- Holds one end of a bait door's hinge rod under a boat's hull. An equal block faces it at the other end.
- Datum: the rod's axis is y, and y = 0 lies 0.4 beyond the end of the door. z is up.
- Rod: stainless, 3 mm, 271 long. The two y = 0 planes are 262.8 apart, and the rod must be trapped endways.
- Hull: flat underside at z 4.5, with a pocket 0.8 deep, 8.2 wide, from y -0.1 to 17.1. A 2.3 mm pilot hole for a thread-forming screw is at y 11.5.
- Load: up to 5 N from bait, with knocks when the door drops open.
- Always wet, with grit; no lubrication.
- It comes off for service.
- 16,000 a year, four to a boat.

A wet, ungreased pivot for a stainless rod suits acetal, which is slippery and hardly swells. At 16,000 a year it is moulded, and a slide draws the rod's hole.

The hole is blind, 3.1 in diameter and 4.4 deep, with a flared mouth for assembly. Two such holes leave 262.8 + 8.8 = 271.6 mm for a 271 mm rod, so it is trapped with 0.6 of end play and needs no clip.

A plate 3 mm thick sits in the hull's pocket, which stops the block turning on its single screw. A round-bottomed knuckle, 7 mm wide and 7 mm long, hangs from it round the rod. The plate ends at y 16.4, short of the pocket's end, so that the gate's vestige there touches nothing.

CAD program (CadQuery, mm):

```python
"""Rod block. Traps one end of a flap's rod, which comes from -y."""

import math
import cadquery as cq

GATE_SUNK = 0.6  # a gate lies so far under a face that fits or runs, and its vestige touches nothing
CLEAR = 3.2
ROD_D = 3
FLAP_DROP = 4.5
BLOCK_SCREW = 11.5
BLOCK_L = 17
BLOCK_W = 8
BLOCK_SUNK = 0.8
KNUCKLE_R = 3.5


def arch(r, legs, lean, length):
    """A round underside about the y axis, on legs that spread upward by lean."""
    c, s = math.cos(math.radians(lean)), math.sin(math.radians(lean))
    foot = (r + legs * s) / c
    return (
        cq.Workplane("XZ")
        .moveTo(r * c, -r * s)
        .threePointArc((0, -r), (-r * c, -r * s))
        .lineTo(-foot, legs)
        .lineTo(foot, legs)
        .close()
        .extrude(-length)
    )


top = FLAP_DROP + BLOCK_SUNK
rod_r = ROD_D / 2 + 0.05

rod_bore = (
    cq.Workplane("XY")
    .polyline([(0, 0), (rod_r + 0.4, 0), (rod_r, 0.4), (rod_r, 4.4), (0, 4.4)])
    .close()
    .revolve(360, (0, 0, 0), (0, 1, 0))
)
screw_bore = cq.Workplane("XY").center(0, BLOCK_SCREW).circle(CLEAR / 2).extrude(top)

result = (
    cq.Workplane("XY", origin=(0, 0, top - 3))
    .box(BLOCK_W, BLOCK_L - GATE_SUNK, 3, centered=(True, False, False))
    .union(arch(KNUCKLE_R, top - 2.5, 2, 7))
    .cut(rod_bore)
    .cut(screw_bore)
)
```
